The rider of a two-wheeled toy needs the front half of its head. A face drum turns inside and shows through an opening about 55 mm across. Datum: head centre, z up; the halves meet at y = 0.

- Drum: radius 40.1 over its raised features. The ball is flattened on top: it rises only from z = 35.8 at radius 16.7 to z = 37 at the stub. Its top stub, 5 across, reaches z = 40.1 and needs a bearing near z = 38.5, half in each piece.
- Neck: radius 8.5 from z = -44.6 to -40.7, with a shoulder below and a flange of radius 10.5 above, up to -38.9. The head must sit captive there.
- Rear half: ball of radius 44, with hair balls of radius 13.5 at (±28, 41.5) and 9.5 at (±42, -24). One 2.6 x 8 screw comes from behind through the centre of each.

A child leans on the head with 50 N. Weight here makes the toy tip, so keep it light. 120,000 a year.

Weight rules here, so the ABS skin is 1.5 mm thick. A ball shape is stiff enough to allow that.

The 50 N goes down through the neck. A collar 3.8 mm high fills the 3.9 mm groove, rests on the shoulder and can't lift past the flange. It tapers out into the ball's wall, which spreads the load.

The ball leaves 2.4 mm round the drum's features. At the opening the rim comes in to 41.1 mm from the centre, 1 mm off the features, which narrows the gap that fingers can reach. Its outer edge is rolled. A solid rim would be up to 4.4 mm thick, nearly three times the skin, so it would sink where it shows and weigh more than it need. A groove is therefore cored into its rear face, 2.7 mm deep and narrowing from 2.1 mm to 1.2 mm at its floor. The groove's outer side leans with the rim, as a straight one would thin the wall there to about 1 mm. This leaves walls of 1.5 to 1.9 mm and saves about 1.3 g.

A shelf across the top, 1.7 mm thick at the front wall and drafted to 1.3 mm at the joint, carries half of a 5.5 mm hole for the drum's stub. Bosses in the four hair balls take the screws, and 0.8 mm spigots round them register the rear half. Injection moulding forms all this with one straight pull, since opening and neck are shut off between core and cavity.

CAD program (build123d, mm):

```python
"""Hood front."""

from math import cos, dist, radians, sin, sqrt, tan
from build123d import *

DRAFT = 0.6
SMALL, LARGE = 2.2, 2.6  # tapping screws
PILOT = {SMALL: 1.75, LARGE: 2.05}
CLEAR = {SMALL: 2.5, LARGE: 2.9}
BOSS = {SMALL: 4.6, LARGE: 5.4}
RECESS = {SMALL: 4.6, LARGE: 5.2}
HEAD_WALL = 1.5
NECK_R, NECK_Z, NECK_FLANGE = 8.5, (120.4, 124.3, 126.1), 10.5
HEAD_Z, DRUM_R, HOOD_R, WINDOW_R = 165, 39.5, 44, 28
BOBBLES = [(-28, 41.5, 13.5), (28, 41.5, 13.5), (-42, -24, 9.5), (42, -24, 9.5)]  # buns and pigtails: x, z, radius
KNOT_R, KNOT_Z, KNOT_END = 15, 6, 62
TOP_STUB_R = 2.5
SHELF_Z = 38.5
UP = (Align.CENTER, Align.CENTER, Align.MIN)
CUT = Mode.SUBTRACT
FRONT = Plane.XZ  # heights on this plane run toward the front


def plan(*boxes, r=0):
    """A sketch of rectangles, each x0, x1, y0, y1."""
    with BuildSketch() as sketch:
        for x0, x1, y0, y1 in boxes:
            with Locations(((x0 + x1) / 2, (y0 + y1) / 2)):
                RectangleRounded(abs(x1 - x0), abs(y1 - y0), r) if r else Rectangle(abs(x1 - x0), abs(y1 - y0))
    return sketch.sketch


def outline(*points):
    """A sketch inside a chain of points; a list of two points is an arc through the first to the second."""
    edges, last = [], points[0]
    for step in (*points[1:], points[0]):
        if isinstance(step, list):
            edges.append(Edge.make_three_point_arc(last, *step))
        elif dist(step, last) > 1e-6:
            edges.append(Edge.make_line(last, step))
        last = step[1] if isinstance(step, list) else step
    with BuildSketch() as sketch:
        add(Face(Wire(edges)))
    return sketch.sketch


def rise(sketch, z0, z1, draft=DRAFT, mode=Mode.ADD, on=Plane.XY):
    """Extrudes a sketch from height z0 to z1, up or down, narrowing by the draft."""
    solids = extrude(sketch, abs(z1 - z0), taper=draft, mode=Mode.PRIVATE).solids()
    add([on.location * Pos(0, 0, z0) * (s if z1 > z0 else s.mirror(Plane.XY)) for s in solids], mode=mode)


def pins(points, z0, z1, d, draft=DRAFT, mode=Mode.ADD, on=Plane.XY):
    """Round bosses, d across at height z0 and narrowing toward z1."""
    h = abs(z1 - z0)
    with Locations(*[on.location * Location((x, y, z0), (0 if z1 > z0 else 180, 0, 0)) for x, y in points]):
        Cone(d / 2, d / 2 - h * tan(radians(draft)), h, align=UP, mode=mode) if draft else Cylinder(d / 2, h, align=UP, mode=mode)


def holes(points, z0, z1, d, draft=0, on=Plane.XY):
    pins(points, z0, z1, d, draft, CUT, on)


def pilots(points, z0, z1, screw, on=Plane.XY):
    """Cored holes for tapping screws, which enter at z0."""
    holes(points, z0, z1, PILOT[screw] + 0.06, DRAFT, on)


def turned(*points, mode=Mode.ADD, on=Plane.XY):
    """Revolves an outline of radii and heights about the plane's normal."""
    add(on.location * revolve(Plane.XZ * outline(*points), Axis.Z, mode=Mode.PRIVATE), mode=mode)


def polar(r, angle):
    return r * cos(radians(angle)), r * sin(radians(angle))


def around(centre, width):
    return centre - width / 2, centre + width / 2


def keep_half(way):
    split(bisect_by=FRONT, keep=Keep.TOP if way > 0 else Keep.BOTTOM)


def screw_bosses(points, depth, way):
    """Bosses in the front half, or the deep recesses' tubes in the rear one."""
    pins(points, way * depth, 0, (BOSS[LARGE] if way > 0 else 8) + depth * 0.02, on=FRONT)


def screw_holes(points, depth, way):
    """Pilots in the front half, whose spigots enter the rear one."""
    if way > 0:
        pins(points, 0, -0.8, BOSS[LARGE] - 0.6, 0, on=FRONT)
        pilots(points, -0.8, depth, LARGE, FRONT)
    else:
        holes(points, -depth, -2.2, RECESS[LARGE] + depth * 0.02, DRAFT, FRONT)
        holes(points, 0, -0.8, BOSS[LARGE] - 0.4, on=FRONT)
        holes(points, 0, -3, CLEAR[LARGE], on=FRONT)


def hood_body(way, inset=0):
    """Ball, buns and pigtails; in front, the ball ends in the face window, and behind in a knot of hair."""
    r = HOOD_R - inset
    lip = sqrt(r**2 - WINDOW_R**2)
    with BuildPart() as part:
        if way < 0:
            front = [[polar(r, 45), (0, r)]]
        elif inset:
            lip = sqrt((DRUM_R + 1.6) ** 2 - WINDOW_R**2) + HEAD_WALL - inset  # the rim stands close to the drum
            groove = [(WINDOW_R + 2.8, lip + 2.7), (WINDOW_R + HEAD_WALL + 0.1, lip + 2.7), (WINDOW_R + HEAD_WALL, lip)]  # keeps the rim's walls near the skin's thickness
            front = [[polar(r, 25), polar(r, 40.5)], *groove, (WINDOW_R, lip), (WINDOW_R - 0.4, HOOD_R), (0, HOOD_R)]
        else:
            front = [[polar(r, 20), polar(r, 40)], (WINDOW_R + 4.6, lip - 1.2), [(WINDOW_R + 2.2, lip + 0.7), (WINDOW_R - 0.4, lip - 0.45)], (0, lip - 0.45)]
        turned((0, -r), [polar(r, -45), (r, 0)], *front, on=Plane((0, 0, 0), (0, 0, -1), (0, -1, 0)))
        if way < 0:
            knot, crown = KNOT_R - inset, KNOT_END - KNOT_R
            turned((0, 25), (knot + 0.6, 25), (knot, crown), [(knot * sqrt(0.5), crown + knot * sqrt(0.5)), (0, crown + knot)], on=Plane((0, 0, KNOT_Z), (0, 0, 1), (0, 1, 0)))
        for x, z, size in BOBBLES:
            with Locations(Plane((x, 0, z), (-x, 0, -z), (0, 1, 0))):
                Sphere(size - inset)
    return part.part


way = 1

groove, flange = NECK_Z[0] - HEAD_Z, NECK_Z[1] - HEAD_Z
with BuildPart() as half:
    for x, z, size in BOBBLES:
        screw_bosses([(x, z)], size, way)
    rise(plan((-16, 16, *around(SHELF_Z, 1.8))), way * 24, 0, on=FRONT)  # carries the drum's upper bearing
    add(hood_body(way, HEAD_WALL / 2), mode=Mode.INTERSECT)
    with BuildPart():
        add(hood_body(way))
        add(hood_body(way, HEAD_WALL), mode=CUT)
        turned((0, groove + 0.05), (NECK_R + 3, groove + 0.05), (NECK_R + 7.5, flange - 0.05), polar(HOOD_R - HEAD_WALL / 2, -66), polar(HOOD_R - HEAD_WALL / 2, -55),
               polar(HOOD_R - HEAD_WALL + 0.05, -55), (NECK_R + 3, flange + 0.6), (0, flange + 0.6))  # the collar, which tapers out into the wall
        keep_half(way)
    holes([(0, 0)], groove, flange + 1, 2 * NECK_R + 0.2)
    holes([(0, 0)], flange - 0.05, flange + 2, 2 * NECK_FLANGE + 0.6)
    holes([(0, 0)], SHELF_Z - 1.2, SHELF_Z + 1.2, 2 * TOP_STUB_R + 0.5)
    for x, z, size in BOBBLES:
        screw_holes([(x, z)], min(size - HEAD_WALL, 10) if way > 0 else size + 1, way)
    if way < 0:
        rise(plan((-1.1, 1.1, 0, NECK_R + 1.6)), groove, flange, 0, CUT)

result = half.part
```
